- Carries a boat autopilot's hanging compass, about 100 g, and the gear train that turns it.
- Datum: the compass spindle's axis, and the faces of four case bosses above the part. x runs toward the motor.
- Bosses, M3: x −32, y ±13; x 26, y ±18.
- Spindle: 8 mm journal, with 5.4 mm between its flange below and its gear above.
- Spigots of 3.95 mm, 5 mm long, to be bonded in from above: a brush post at x −31, idler studs at x 36 and 60.
- Gearmotor below at x 79.2: 10 × 12 mm, a 4 mm boss, two M1.6 threads 9 mm apart across x.
- The gears run 0.2 mm above the boss faces.
- A gimbal ring, 46 mm across and 4 mm high, pivots 20.5 mm below the bosses and must swing 35 degrees.
- Nothing magnetic; the brushes are live. 300 a year.

The plate must be non-magnetic, insulating and steady in size, since it sets the gear centres. Phenolic laminate is all three, and it serves as the spindle's bearing too.

At 5 mm thick it leaves 0.2 mm of play on each side in the spindle's 5.4 mm. Its underside is then 15.5 mm above the gimbal's axis. The ring's edge rises 23 sin 37° + 2 cos 37° = 15.4 mm, so it swings to 37 degrees.

All the holes are milled in one set-up, so the centres hold: 8.1 mm for the spindle, 4 mm for the bonded spigots, 3.4 mm for the boss screws and 4.2 mm round the motor's boss. The motor's screw heads would foul its pinion, so they sit in pockets 2 mm deep.

In plan the plate is wide round the spindle, where the four bosses hold it. Beyond x 41 it narrows to 20 mm, enough for a stud and the motor.

The model, in CadQuery:

```python
"""Compass bridge.

Its origin is on the spindle's axis, in the plate's underside; z points up, and the faces of the case bosses are at z = 5.
"""

import cadquery as cq

CLEAR = {2: 2.4, 3: 3.4, 4: 4.5, 5: 5.5}  # clearance holes
MODULE = 0.8
PLATE_R = 4
BRIDGE_T = 5
BRIDGE_SIDE = [(-37, 18), (31, 23), (41, 10), (87, 10)]
BRIDGE_HOLES = [(u, j * v) for u, v in ((-32, 13), (26, 18)) for j in (-1, 1)]
COMPASS_TEETH = 60
IDLER_TEETH = 30
FOLLOWER_TEETH = 18
IDLERS = [MODULE * (COMPASS_TEETH + k * IDLER_TEETH) / 2 for k in (1, 3)]  # they keep the follower motor's magnets away from the card
FOLLOWER_X = IDLERS[1] + MODULE * (IDLER_TEETH + FOLLOWER_TEETH) / 2
N20_HOLES = 9
N20_SUNK = 2
SPINDLE_D = 8
POST_X = -31
POST_SPIGOT_D = 4
BRIDGE_SOCKETS = [(u, 0) for u in (POST_X, *IDLERS)]

bridge = (
    cq.Workplane("XY")
    .polyline([(u, -v) for u, v in BRIDGE_SIDE] + BRIDGE_SIDE[::-1])
    .close()
    .extrude(BRIDGE_T)
    .edges("|Z")
    .fillet(PLATE_R + 0.5)
    .faces(">Z")
    .workplane(origin=(0, 0, 0))
    .pushPoints([(0, 0)])
    .hole(SPINDLE_D + 0.1)
    .pushPoints(BRIDGE_HOLES)
    .hole(CLEAR[3])
    .pushPoints(BRIDGE_SOCKETS)
    .hole(POST_SPIGOT_D)
    .pushPoints([(FOLLOWER_X, 0)])
    .hole(4.2)
    .pushPoints([(FOLLOWER_X, side * N20_HOLES / 2) for side in (-1, 1)])
    .cboreHole(1.8, 3.5, N20_SUNK)
)

result = bridge
```
